The body of a fan-cooled servo motor, 400 a year, holds a wound steel core 300 long and 170.25 (+0.03/0) across, starting 61 behind the body's front end, against 150 Nm, and passes about 1 kW from it to blown air. End shields 407 apart enter it with O-ringed spigots 9 long, 175.92 across in front and 167.92 behind, each held by eight M6 screws at (±78, ±57) and (±57, ±78) from the axis, and M12 mounting screws with 18 mm heads at (±76, ±76) must be reachable beside it. On top, 383 from the front, sits a connector with a 25 lead hole and four M4 screws, 77 across by 40 along; an air shroud, 103.5 from the axis inside, takes M5 screws 55 either side of 262, four on one flank and two underneath, all 30 off centre, and two M8 eyes lift the 80 kg motor.

Heat and a constant outline both point to an extrusion in 6063-T6, sawn to 407. It is 190 across flats. Six grooves 6 deep on each face raise the surface from 0.30 to 0.39 m², and 31 mm corner channels leave 3 mm beside the M12 heads.

The bore falls in steps of 176, 170 and 168, so one pass from the front cuts both spigot seats and the core's seat in line. The 170 bore is held to 0/-0.07, which gives 0.25 to 0.35 of shrink. At 200 °C it opens by 0.72 and the core drops in; no key is needed.

The wall is 10 thick in the middle of a face, too thin for a blind M5 thread drilled 12 deep. At 30 off centre it is 15.5, so those holes stay closed. The connector's M4 threads start in groove floors. The lifting threads lie in the upper channels, where the eyes have room.

The model, in FreeCAD:

```python
"""Housing. z runs to the rear from its front end, x is up, and the flank with four M5 threads looks to -y.

A name that ends in _AT is a distance behind the flange face, the front shield's mounting face, which lies 17 in front of that end.
"""

import math

import FreeCAD as App
import Part
from FreeCAD import Vector

FLANGE_T = 17
TIE_SPOT = (78, 57)
FRONT_SEAT_D = 176
REAR_SEAT_D = 168
HOUSING_W, HOUSING_L = 190, 407
CHANNEL, CHANNEL_R = 64, 8
FIN_GROOVES = [(35.5, 41.5), (46.5, 51.5), (55.5, 60.5)]
FIN_DEPTH, FIN_R = 6, 1
SEAT_L = 10
EYE_X, EYE_AT, EYE_MOUTH_D = 83, 78, 9.5  # a DIN 580 M8 eye, 36 across, turns 1 clear of the channel's wall
FAR_EYE_AT = 385
LEAD_HOLE_D = 25
FLAT = HOUSING_W / 2
STATOR_D = 170
STACK_L = 300
STACK_AT = 78
STACK_END_AT = STACK_AT + STACK_L
POWER_AT = 400
BASE_SCREW_PITCH = 40
FAN_AT = 279
CLAMP_PITCH, CLAMP_UNDER_X = (110, 60), 30  # four screws into the housing's far side and two into its underside
PITCH = {2: 0.4, 2.5: 0.45, 3: 0.5, 4: 0.7, 5: 0.8, 6: 1, 8: 1.25, 10: 1.5, 40: 1.5}
TAP_DRILL = {2.5: 2.05, 3: 2.5, 4: 3.3, 5: 4.2, 6: 5, 8: 6.8, 10: 8.5}
QUARTERS = ((1, 0), (0, 1), (-1, 0), (0, -1))


def polar(r, angle):
    return (r * math.cos(math.radians(angle)), r * math.sin(math.radians(angle)))


def corners(w, h):
    return [(sx * w / 2, sy * h / 2) for sx, sy in ((1, 1), (-1, 1), (-1, -1), (1, -1))]


def plane(origin, x_dir, z_dir):
    return App.Placement(origin, App.Rotation(x_dir, z_dir.cross(x_dir), z_dir, "ZXY"))


def front(z):
    return plane(Vector(0, 0, z), Vector(1, 0, 0), Vector(0, 0, -1))


def rear(z):
    return plane(Vector(0, 0, z), Vector(1, 0, 0), Vector(0, 0, 1))


def flank(r, angle, z):
    """A face at radius r of a round piece, looking outward; its x runs along the axis."""
    return plane(Vector(*polar(r, angle), z), Vector(0, 0, 1), Vector(*polar(1, angle), 0))


def sink(shape, face, spots, d, depth, tap=False, mouth=0):
    """Like holes that go into one face. tap: a blind thread with its drilled end; mouth: a countersink."""
    down = face.Rotation.multVec(Vector(0, 0, -1))
    starts = [face.multVec(Vector(x, y, 0)) for x, y in spots]
    shape = shape.cut([Part.makeCylinder(d / 2, depth, p, down) for p in starts])
    if tap:
        shape = shape.cut([Part.makeCylinder(TAP_DRILL[d] / 2, 1.6 * PITCH[d], p + down * depth, down) for p in starts])
    if mouth:
        shape = shape.cut([Part.makeCone(mouth / 2, 0, mouth / 2, p, down) for p in starts])
    return shape


def chamfered(points):
    """A turned contour of (diameter, z), in which a third number is a chamfer at that corner."""
    out = []
    for k, (d, z, *size) in enumerate(points):
        for other in (points[k - 1], points[(k + 1) % len(points)]) if size else ():
            share = size[0] / math.hypot((other[0] - d) / 2, other[1] - z)
            out.append((d + (other[0] - d) * share, z + (other[1] - z) * share))
        if not size:
            out.append((d, z))
    return out


def outline(points):
    """A polygon of square corners in which the third number is the radius at that corner."""
    spots = [Vector(x, y, 0) for x, y, r in points]
    arcs = []
    for k, p in enumerate(spots):
        r = points[k][2]
        back = (spots[k - 1] - p).normalize() * r
        ahead = (spots[(k + 1) % len(spots)] - p).normalize() * r
        arcs.append((p + back, p + (back + ahead) * (1 - math.sqrt(0.5)), p + ahead))
    edges = []
    for k, arc in enumerate(arcs):
        edges.append(Part.Arc(*arc).toShape())
        edges.append(Part.LineSegment(arc[2], arcs[(k + 1) % len(arcs)][0]).toShape())
    return Part.Face(Part.Wire(edges))


def turn(points):
    contour = [Vector(d / 2, 0, z) for d, z in chamfered(points)]
    face = Part.Face(Part.makePolygon(contour + contour[:1]))
    return face.revolve(Vector(0, 0, 0), Vector(0, 0, 1), 360)


TIE_SPOTS = corners(2 * TIE_SPOT[0], 2 * TIE_SPOT[1]) + corners(2 * TIE_SPOT[1], 2 * TIE_SPOT[0])


def housing_section():
    """Corners of the extruded section, each with its radius."""
    half = [p for a, b in FIN_GROOVES for p in ((FLAT, a, FIN_R), (FLAT - FIN_DEPTH, a, 2), (FLAT - FIN_DEPTH, b, 2), (FLAT, b, FIN_R))] + [(FLAT, CHANNEL, FIN_R)]
    quarter = [*half, (CHANNEL, CHANNEL, CHANNEL_R), *[(y, x, r) for x, y, r in half[::-1]]]
    return [(x * c - y * s, x * s + y * c, r) for c, s in QUARTERS for x, y, r in quarter]


def top(x):
    """A face of the housing that looks up; its x runs along the shaft, from the flange face."""
    return plane(Vector(x, 0, -FLANGE_T), Vector(0, 0, 1), Vector(1, 0, 0))


BASE_SCREW_X = sum(FIN_GROOVES[0]) / 2
BASE_SCREW_SPOTS = corners(2 * BASE_SCREW_X, BASE_SCREW_PITCH)
HOUSING_BORE = [
    (FRONT_SEAT_D + 6, 0), (FRONT_SEAT_D, 0, 1), (FRONT_SEAT_D, SEAT_L), (STATOR_D, SEAT_L, 1), (STATOR_D, STACK_END_AT - FLANGE_T),
    (REAR_SEAT_D, STACK_END_AT - FLANGE_T), (REAR_SEAT_D, HOUSING_L, 1), (FRONT_SEAT_D + 6, HOUSING_L),
]
CLAMP_SPOTS = corners(*CLAMP_PITCH)
CLAMP_UNDER_SPOTS = [(CLAMP_UNDER_X, side * CLAMP_PITCH[0] / 2) for side in (-1, 1)]

part = outline(housing_section()).extrude(Vector(0, 0, HOUSING_L))
part = part.cut(turn([(0, -1), (FRONT_SEAT_D + 6, -1), *HOUSING_BORE, (FRONT_SEAT_D + 6, HOUSING_L + 1), (0, HOUSING_L + 1)]))

# front tie threads
part = sink(part, front(0), TIE_SPOTS, 6, 19, tap=True)
# rear tie threads
part = sink(part, rear(HOUSING_L), TIE_SPOTS, 6, 17, tap=True)

# lead opening
part = sink(part, top(FLAT), [(POWER_AT, 0)], LEAD_HOLE_D, 16)
# connector base threads
part = sink(part, top(FLAT - FIN_DEPTH), [(POWER_AT + y, x) for x, y in BASE_SCREW_SPOTS], 4, 10.2, tap=True)
# lifting eye threads
part = sink(part, top(CHANNEL), [(EYE_AT, -EYE_X), (FAR_EYE_AT, EYE_X)], 8, 14, tap=True, mouth=EYE_MOUTH_D)

# far side threads
part = sink(part, flank(FLAT, 270, FAN_AT - FLANGE_T), CLAMP_SPOTS, 5, 10.7, tap=True)
# underside threads
part = sink(part, flank(FLAT, 180, FAN_AT - FLANGE_T), [(y, x) for x, y in CLAMP_UNDER_SPOTS], 5, 10.7, tap=True)

result = part
Part.show(result)
```
